Leads to a sliding drawer are carried by a folding arm of two links. Each end of the arm needs a pivot bracket on a sheet wall. The two walls face each other, and the second has the first one's holes mirrored left to right.

Datum: the pivot's vertical axis, 9 mm off the wall, and the underside of the link's lower flange.

- Link: two flanges 1.2 mm thick, at heights 0 to 1.2 and 24.8 to 26, with end eyes of 6 mm radius. It folds parallel to the wall and swings out by 61°. Its web starts 35 mm from the axis.
- Pins: two short ones, 4 mm in diameter, one at each flange, gripping 2.7 mm. The leads cross the axis between them.
- Wall: M3 threads 11 and 25 mm beside the axis, at height 11.6. On the axis's other side a grommet's rim reaches to 4.5 mm past the axis.
- Load: 2 N of link and leads, about 120 mm out.
- 4,000 a year.

The leads need the middle of the pivot free, so the bracket is a U-channel with one eye at each flange and nothing between. I bend it from 1.2 mm DC01 sheet. It is 26 mm high, and each leg lies 0.2 mm under a link flange.

The load is small: 2 N x 120 mm over 24.8 mm is about 10 N at each eye.

The back runs from 5 to 31 mm beside the axis. That clears the grommet's rim by 0.5 mm and the folded link's web by 4 mm. The eyes reach back sideways to the axis, 9 mm off the wall, with a 4.5 mm radius.

Both eyes are drilled to 4.1 mm in one pass after bending, so they stay in line whatever the bend does. Two 3.4 mm holes take the wall screws. Top and bottom are alike, so the same piece turned over fits the mirrored wall. It is tumbled and zinc plated.

The part in CadQuery (millimetres):

```python
"""Arm clevis. Its back lies on y = 0, beside the leads, and its eyes on x = 0.
The lower leg's underside lies on z = 0, 1.4 mm below the underside of the link's lower flange."""

import cadquery as cq

TRAY_T = 1.2
BOX_DEPTH = 60
TRAY_BACK = 93
LINK_H = 26
LINK_W = 12
LINK_GAP = 3
ARM_Y = (BOX_DEPTH + TRAY_BACK) / 2
PIVOT_OFF = (LINK_GAP + LINK_W) / 2
CLEVIS_REACH, CLEVIS_X, CLEVIS_HOLES = ARM_Y - PIVOT_OFF - BOX_DEPTH, (5, 31), (11, 25)
PIVOT_HOLE = 4.1

r = 4.5
clevis = (
    cq.Workplane("XY", origin=(CLEVIS_X[0], 0, 0))
    .box(CLEVIS_X[1] - CLEVIS_X[0], CLEVIS_REACH + r, LINK_H, centered=False)
    .edges("|X and <Y")
    .fillet(2 * TRAY_T)
)
eyes = (
    cq.Workplane("XY", origin=(CLEVIS_X[0], CLEVIS_REACH, 0))
    .slot2D(2 * CLEVIS_X[0] + 2 * r, 2 * r)
    .extrude(LINK_H)
)
gap = (
    cq.Workplane("XY", origin=(0, TRAY_T, TRAY_T))
    .box(2 * CLEVIS_X[1] + 2, CLEVIS_REACH + r, LINK_H - 2 * TRAY_T, centered=(True, False, False))
    .edges("|X and <Y")
    .fillet(TRAY_T)
)
pivot = cq.Workplane("XY", origin=(0, CLEVIS_REACH, 0)).circle(PIVOT_HOLE / 2).extrude(LINK_H)
screws = (
    cq.Workplane("XZ")
    .pushPoints([(x, LINK_H / 2) for x in CLEVIS_HOLES])
    .circle(3.4 / 2)
    .extrude(-TRAY_T)
)

result = clevis.union(eyes).cut(gap).cut(pivot).cut(screws)
```
